- Under each pole of a vacuum breaker, a rocking lever turns the drive's motion into the lift that closes the contacts.
- All three joints have 10 mm pins. From the pivot, the plunger's pin is 73 mm to the rear and the drive link's 94 mm to the front.
- It rocks 4.9° each way, which lifts the plunger 12.5 mm.
- Both forks, and the two ribs that hold the pivot, leave gaps 11 mm wide.
- It passes a slot 44 mm high, centred on the pivot's height, in a wall 15 to 18 mm in front of the pivot.
- With the contacts closed, the contact spring presses the plunger down with 274 N/mm × 8.5 mm = 2.3 kN, for months on end.
- 10,000 operations in dust and condensation, with nobody greasing the joints.
- Needed: 3,600 a year.

2.3 kN at the plunger needs 2.3 × 73/94 = 1.8 kN at the link, so the pivot carries 4.1 kN. The bending moment peaks there too, at 2.3 kN × 73 mm = 170 N m.

The lever is therefore highest at the pivot, 38 mm, and tapers to 22 mm at both ends. Through the pivot's hole the stress is about 73 MPa, well within S355. The tilted lever still clears the wall's slot by about 3 mm above and below.

It is flat, so it is laser cut from 10 mm plate, which leaves 0.5 mm on each side in the 11 mm gaps. Tumbling takes off the burrs and zinc protects it.

The three holes are reamed to 12 mm for pressed-in, PTFE-lined bushes, which need no grease. The plate's thickness gives them their full 10 mm length, so the pivot's bush sees 4.1 kN / (10 × 10 mm) = 41 MPa. Round the end holes 5 mm of steel is left.

The model, in build123d:

```python
"""Pole lever."""

import math
from build123d import *

POLE_Y = 284
LINK_BUSH = (12, 10, 10)
CRANK_T = 10
LEVER_PIVOT, LEVER_FRONT = (211, 86), 94
SIDE = Plane.YZ
CUT = Mode.SUBTRACT


def polar(radius, angle, centre=(0, 0)):
    return (centre[0] + radius * math.cos(math.radians(angle)), centre[1] + radius * math.sin(math.radians(angle)))


LEVER_REAR = POLE_Y - LEVER_PIVOT[0]


def outline(*corners):
    """A face from corners (u, v), or (u, v, radius) where they are rounded."""
    if sum(a[0] * b[1] - b[0] * a[1] for a, b in zip(corners, corners[1:] + corners[:1])) < 0:
        corners = corners[::-1]
    ends = []
    for before, corner, after in zip(corners[-1:] + corners[:-1], corners, corners[1:] + corners[:1]):
        tip, radius = Vector(corner[:2]), corner[2] if len(corner) > 2 else 0
        back, on = (Vector(before[:2]) - tip).normalized(), (Vector(after[:2]) - tip).normalized()
        half = math.radians(back.get_angle(on)) / 2
        middle = tip + (back + on).normalized() * (radius / math.sin(half) - radius) if radius else None
        ends.append((tip + back * (radius / math.tan(half)), middle, tip + on * (radius / math.tan(half))))
    edges = []
    for (start, middle, end), following in zip(ends, ends[1:] + ends[:1]):
        if middle is not None:
            edges.append(Edge.make_three_point_arc(start, middle, end))
        if (following[0] - end).length > 1e-6:
            edges.append(Edge.make_line(end, following[0]))
    return Face(Wire(edges))


def discs(diameter, *centres):
    with BuildSketch() as sketch:
        with Locations(*(centres or [(0, 0)])):
            Circle(diameter / 2)
    return sketch.sketch


def lever_outline(*eyes):
    """The outline that wraps eyes (u, radius) in a row along u."""
    with BuildSketch() as sketch:
        for u, radius in eyes:
            with Locations((u, 0)):
                Circle(radius)
        for (u0, r0), (u1, r1) in zip(eyes, eyes[1:]):
            lean = math.degrees(math.acos((r0 - r1) / (u1 - u0)))
            add(outline(polar(r0, -lean, (u0, 0)), polar(r1, -lean, (u1, 0)), polar(r1, lean, (u1, 0)), polar(r0, lean, (u0, 0))))
    return sketch.sketch


with BuildPart() as lever:
    extrude(SIDE * lever_outline((-LEVER_FRONT, 11), (0, 19), (LEVER_REAR, 11)), amount=CRANK_T / 2, both=True)
    extrude(SIDE * discs(LINK_BUSH[0], (-LEVER_FRONT, 0), (0, 0), (LEVER_REAR, 0)), amount=CRANK_T, both=True, mode=CUT)

result = lever.part
```
